Two folding propeller blades turn on bolts between a drone's hub and this part, which closes them in from above and supports the bolts' upper ends. It rests on a pedestal 48 mm long and 10 wide, with an M4 thread at its centre, which is the datum, and on two 12 mm bushes, 40 mm to either side, through which M5 bolts pass. Round each bush, a wave spring of 19 mm outside diameter presses up against it with 120 N. At 4,300 rpm each blade pulls outward with 1.9 kN, and 5.5/12 of that reaches this part. It must come off with a hex key when a blade is changed. 6,000 a year, working in spray.

All three seats are level, so a flat strip will do, and at 6,000 a year a compound die blanks and pierces it in one stroke. That also keeps the holes true to the outline, which helps the balance. It is 3 mm 6061-T6, tumbled and painted.

The ends are 20 mm round, so that each covers its 19 mm spring completely. Between them the strip is 15 mm wide, with 5 mm fillets where it meets the ends.

The plate's share of a blade's pull is 1.9 kN x 5.5/12 = 0.87 kN, and the two ends pull against each other. Two slots of 20 x 6 mm save nearly 2 g and leave the weakest section, 9 x 3 mm, which bears 32 MPa.

Holes of 5.2 mm fit the M5 bolts closely, since they locate the bolts' upper ends. The middle hole is 4.5 mm and only clamps.

The part in CadQuery (millimetres):

```python
"""Hub cap."""

import cadquery as cq

CLEAR = {3: 3.4, 4: 4.5, 5: 5.5, 6: 6.6}
BLADE_PIVOT = 40
HUB_END = 10
CAP_T = 3
CAP_SLOTS = (19, -19)
CAP_SLOT = (20, 6)
CAP_HOLES = ((BLADE_PIVOT, 5.2), (0, CLEAR[4]), (-BLADE_PIVOT, 5.2))


ends = (
    cq.Workplane("XY")
    .pushPoints([(BLADE_PIVOT, 0), (-BLADE_PIVOT, 0)])
    .circle(HUB_END)
    .extrude(CAP_T)
)

cap = (
    cq.Workplane("XY")
    .rect(2 * BLADE_PIVOT, 15)
    .extrude(CAP_T)
    .union(ends)
    .edges("|Z")
    .filter(lambda e: abs(e.Center().x) < BLADE_PIVOT)
    .fillet(5)
    .faces(">Z")
    .workplane(origin=(0, 0, 0))
    .pushPoints([(x, 0) for x in CAP_SLOTS])
    .slot2D(*CAP_SLOT)
    .cutThruAll()
)

for x, d in CAP_HOLES:
    cap = cap.faces(">Z").workplane(origin=(0, 0, 0)).pushPoints([(x, 0)]).hole(d)

result = cap
```
